The earth conductor of a five-bar trunking section carries 25 kA for 1 s and touches the housing's clamping profile along its face; 1,200 are needed a year. Measured from the section's middle, its centre plane lies 11.52 mm to the left over the clamped length of 490 each way, then crosses at 25° to blades 36 to the left, reached 560 along, where moulded wedges bear on the slope. The blades are 95 high, may be 4 to 6.5 thick, and end 750 along, each with three lengthwise keyhole slots 24 long, 12 wide with a 14 eye inward, 27 apart and centred 28 from the tip; an M6 earth screw with a spacer on an 8.5 spigot meets the bar 585 along at one end, 10 above its middle.

The bar has to conduct, take two offsets and make bare contact, so I use copper ETP strip, punched, bent and tinned. Stock strip 4.76 mm thick falls inside the joint's range and gives 452 mm². At 25 kA that is 55 A/mm², which warms the bar by only about 20 K in one second.

Each end steps out by 36 - 11.52 = 24.48 mm. At 25° that takes 52 mm of length, so the bend begins about 507 mm from the middle, clear of the clamped length. The inside radius is 5 mm, about one thickness, which half-hard strip takes.

One 8.7 mm hole serves the earth screw. It seats a clinch nut from one side and takes the spacer's spigot from the other, so the two line up without a jig. It removes only 9% of the width.

CAD program (CadQuery, mm):

```python
"""Earth bar."""

from math import radians, sqrt, tan
import cadquery as cq

WIDTH = 132
LENGTH = 1270
END = LENGTH / 2
BAR_H = 95
BAR_T = 4.76  # half-hard stock strip, 3/16 inch
BAR_R = 0.5  # the strip's eased edges spare the film
BLADE_PITCH = 18
BLADE_OUT = 115
BAR_END = END + BLADE_OUT
SLOT_L = 24  # the maker's own bar end: three keyhole slots for sleeved M8 bolts
SLOT_W = 12
SLOT_EYE = 14
SLOT_BLEND = 3
SLOT_PITCH = 27
SLOT_COUNT = 3
SLOT_Y = BAR_END - 28
FAN_Y = END - 75  # where the offsets run out into the blades
FAN_ANGLE = 25
FAN_R = 5  # inside the bends
WRAP_T = 0.5  # two layers of polyester film with their adhesive
WRAP_W = BAR_T + 2 * WRAP_T
STACK_PITCH = WRAP_W
CLINCH_HOLE = 8.7
EARTH_Y = END - 50
EARTH_DZ = 10


def bar_path(place, half):
    """Corners of a bar's middle line. place counts bars from the centre one; x = 0 is its plane in the stack."""
    offset = place * (BLADE_PITCH - STACK_PITCH)
    start = FAN_Y - abs(offset) / tan(radians(FAN_ANGLE))
    far = [(0, start), (offset, FAN_Y), (offset, half)]
    return [(x, -y) for x, y in reversed(far)] + far


def bar_body(place, half):
    """The bar's section along its middle line."""
    corners = bar_path(place, half)
    path = cq.Wire.makePolygon([cq.Vector(x, y, 0) for x, y in corners]).fillet(FAN_R + BAR_T / 2)
    section = cq.Sketch().rect(BAR_T, BAR_H).vertices().fillet(BAR_R)
    return cq.Workplane("XZ", origin=(corners[0][0], -half, 0)).placeSketch(section).sweep(path)


def keyhole():
    """A slot about its middle; its narrow end points along +x, to the blade's tip."""
    eye_x, end_x = (SLOT_EYE - SLOT_L) / 2, (SLOT_L - SLOT_W) / 2
    eye_r, side = SLOT_EYE / 2, SLOT_W / 2
    # the blends touch the sides at blend_x and the eye at (touch_x, touch_y)
    blend_x = eye_x + sqrt((eye_r + SLOT_BLEND) ** 2 - (side + SLOT_BLEND) ** 2)
    share = eye_r / (eye_r + SLOT_BLEND)
    touch_x = eye_x + share * (blend_x - eye_x)
    touch_y = share * (side + SLOT_BLEND)
    return (
        cq.Workplane("XY")
        .moveTo(blend_x, side)
        .lineTo(end_x, side)
        .threePointArc((end_x + side, 0), (end_x, -side))
        .lineTo(blend_x, -side)
        .tangentArcPoint((touch_x, -touch_y), relative=False)
        .threePointArc((eye_x - eye_r, 0), (touch_x, touch_y))
        .tangentArcPoint((blend_x, side), relative=False)
        .close()
        .extrude(WIDTH, both=True)
    )


def slotted_bar(place):
    slot = keyhole().val()
    slots = (
        cq.Workplane("YZ", origin=(0, SLOT_Y, 0))
        .rarray(1, SLOT_PITCH, 1, SLOT_COUNT)
        .eachpoint(lambda loc: slot.moved(loc), True)
    )
    return bar_body(place, BAR_END).cut(slots).cut(slots.mirror("XZ"))


# seat of the earth screw's clinch nut
clinch_seat = (
    cq.Workplane("YZ")
    .center(EARTH_Y, EARTH_DZ)
    .circle(CLINCH_HOLE / 2)
    .extrude(-WIDTH)
)

result = slotted_bar(-2).cut(clinch_seat)
```
